- Carries an emergency stop button and a small push button at a corner of a low floor robot.
- Datum: the stop button's axis, horizontal, and the outer face of the steel skirt in front.
- Stop button: 16 mm panel hole, 26 mm head, 40 mm yellow ring, stands out 12 mm, reaches 30 mm back. Small button: 12 mm hole, 34 mm above, reaches 22 mm back.
- Floor plate: its top lies 44 mm below the axis; it can take M4 threads.
- The skirt is 4 mm thick, and its top is 23 mm below the axis.
- The robot's cover lifts off upward, past the buttons, which stay behind.
- A palm may strike the button with 200 N. Passing objects must not press it from above or from the side.
- Nothing may stand out more than 12 mm.
- 800 a year.

800 a year of a small part with a hood, a panel, a leg and a foot justify a mould, so it is ABS with walls of 2.5 to 4 mm and 0.5 to 1 degree of draft. A slide from below shapes the foot's flat underside and its two holes.

The 3.5 mm panel is 52 mm wide and follows both buttons like a keyhole. A half-round hood stands out 9 mm over the stop button. It turns away what comes from above, and still leaves the button 3 mm proud for a palm. From the side, a hood that ended at the axis would guard only the upper half and leave the 13 mm of the button's head below that bare. So both ends of the hood run on straight down to 15 mm below the axis, 2 mm past the head.

Below the panel, the leg steps back to 6 mm behind the datum to pass inside the skirt. It ends in a foot with two holes for M4 screws.

The blow decides the gussets. At the foot 200 N make 8.8 N m. The bare leg, 52 x 3.5 mm, would see 83 MPa, about twice what ABS stands. A 3 mm gusset at each end of the foot makes the section up to 25 mm deep. Inner corners are rounded.

The model, in CadQuery:

```python
"""Stop holder. Origin at the stop button in the panel's face, y up, z outward along the button's axis; the foot stands on the base behind the skirt, and a gusset rises from each of its ends."""

from math import cos, radians, sin, sqrt, tan
import cadquery as cq

GROUND_CLEARANCE = 30
SIDES = (1, -1)  # right, left
CLEAR = {3: 3.4, 4: 4.5, 5: 5.5, 6: 6.6, 8: 9, 10: 11, 12: 13.5}  # ISO 273 medium
SHELL_BOTTOM = 60
STOP_Z = 82
STOP_WIDTH, STOP_HOOD, STOP_HOLE = 52, 9, 16  # 16 mm panel hole, IEC 60947-5-1
STOP_HOOD_DROP = 15  # the hood's ends run down past the button's head, which reaches 13 below the axis
LOBE_RISE, LOBE_D, LOBE_HOLE = 34, 24, 12
STOP_PANEL, STOP_LEG, STOP_FOOT, STOP_FOOT_T, STOP_RIB, STOP_DRAFT = 3.5, 6, 31, 4, 3, 1
STOP_ROOT_R, STOP_RIB_R = STOP_PANEL / 2, 1  # where walls meet, and at the roots of the gussets
STOP_SCREWS = [(s * 17, -18) for s in SIDES]
BASE_T = 8
BASE_TOP = GROUND_CLEARANCE + BASE_T


def keyhole(drop):
    """Outline of a stop holder about its stop button."""
    radius, lobe = STOP_WIDTH / 2, LOBE_D / 2
    neck = sqrt(radius**2 - lobe**2)  # where the lobe's sides meet the arch
    x, y = radius * cos(radians(30)), radius * sin(radians(30))
    return (
        cq.Workplane("XY")
        .moveTo(-radius, -drop)
        .lineTo(radius, -drop)
        .lineTo(radius, 0)
        .threePointArc((x, y), (lobe, neck))
        .lineTo(lobe, LOBE_RISE)
        .threePointArc((0, LOBE_RISE + lobe), (-lobe, LOBE_RISE))
        .lineTo(-lobe, neck)
        .threePointArc((-x, y), (-radius, 0))
        .close()
    )


STOP_FLOOR, STOP_SILL, STOP_BACK = BASE_TOP - STOP_Z, SHELL_BOTTOM - STOP_Z, STOP_LEG + STOP_PANEL
STOP_FRONT = [(STOP_SILL, -STOP_PANEL), (STOP_SILL - 0.5, -STOP_LEG)]  # the step that takes the leg behind the skirt

lean, half, seat = tan(radians(STOP_DRAFT)), STOP_WIDTH / 2, STOP_FLOOR + STOP_FOOT_T
foot_top = [(seat + (z - STOP_SCREWS[0][1]) * lean / 2, z) for z in (-STOP_FOOT, -STOP_BACK)]


def flanks(x, way):
    """A block between two drafted sides."""
    points = [(s * (x + way * depth * lean), -STOP_PANEL - depth) for s, depth in ((1, 0), (1, STOP_FOOT), (-1, STOP_FOOT), (-1, 0))]
    return cq.Workplane("XZ").polyline(points).close().extrude(STOP_Z, both=True)


hollow = (
    cq.Workplane("YZ")
    .polyline([*foot_top, (STOP_SILL + 1.5, -STOP_BACK), (STOP_SILL + 4, -STOP_PANEL), (1, -STOP_PANEL), (1, -STOP_FOOT)])
    .close()
    .extrude(half, both=True)
    .edges("|X")
    .filter(lambda e: e.Center().y < 0 and e.Center().z > 1 - STOP_FOOT)
    .fillet(STOP_ROOT_R)
    .intersect(flanks(half - STOP_RIB, 0.5))
    .edges()
    .filter(lambda e: abs(e.Center().x) > 1 and e.Center().y < 0 and e.Center().z > 1 - STOP_FOOT)
    .fillet(STOP_RIB_R)
)

root, rim, shift = half - STOP_RIB, half - 0.1, STOP_HOOD * lean
# its foot lies in the panel, so that the round at the root ends in the panel's face
section = (
    cq.Sketch()
    .polygon([
        (root - STOP_PANEL, -1), (rim, -1), (rim, 0), (rim - shift, STOP_HOOD),
        (root + shift, STOP_HOOD), (root, 0), (root - STOP_PANEL, 0), (root - STOP_PANEL, -1),
    ])
    .vertices(cq.selectors.NearestToPointSelector((root, 0, 0)))
    .fillet(STOP_ROOT_R)
)
leg = cq.Workplane("XZ").placeSketch(section).extrude(STOP_HOOD_DROP + 1)
hood_end = cq.Plane(origin=(0, -STOP_HOOD_DROP, 0), xDir=(1, 0, 0), normal=(0, 1, -lean))
hood = (
    cq.Workplane("XZ")
    .placeSketch(section)
    .revolve(180, (0, 0, 0), (0, 1, 0))
    .union(leg)
    .union(leg.mirror("YZ"))
    .cut(cq.Workplane(hood_end).rect(2 * STOP_WIDTH, 2 * STOP_WIDTH).extrude(-5))
)

panel = keyhole(-STOP_SILL).extrude(STOP_PANEL, taper=STOP_DRAFT).translate((0, 0, -STOP_PANEL))

holder = (
    cq.Workplane("YZ")
    .polyline([(0, -STOP_PANEL), *STOP_FRONT, (STOP_FLOOR, -STOP_LEG), (STOP_FLOOR, -STOP_FOOT), foot_top[0], (-1, -STOP_BACK)])
    .close()
    .extrude(half, both=True)
    .intersect(flanks(half, -0.6))
    .cut(hollow)
    .union(panel)
    .union(hood)
)
for y, d in ((0, STOP_HOLE + 0.2), (LOBE_RISE, LOBE_HOLE + 0.2)):
    holder = holder.cut(
        cq.Workplane("XY", origin=(0, y, -STOP_PANEL)).circle(d / 2).extrude(STOP_PANEL, taper=-STOP_DRAFT)
    )
holder = holder.cut(
    cq.Workplane("XZ", origin=(0, STOP_FLOOR, 0))
    .pushPoints(STOP_SCREWS)
    .circle(CLEAR[4] / 2)
    .extrude(-(STOP_FOOT_T + 1))
)

result = holder
```
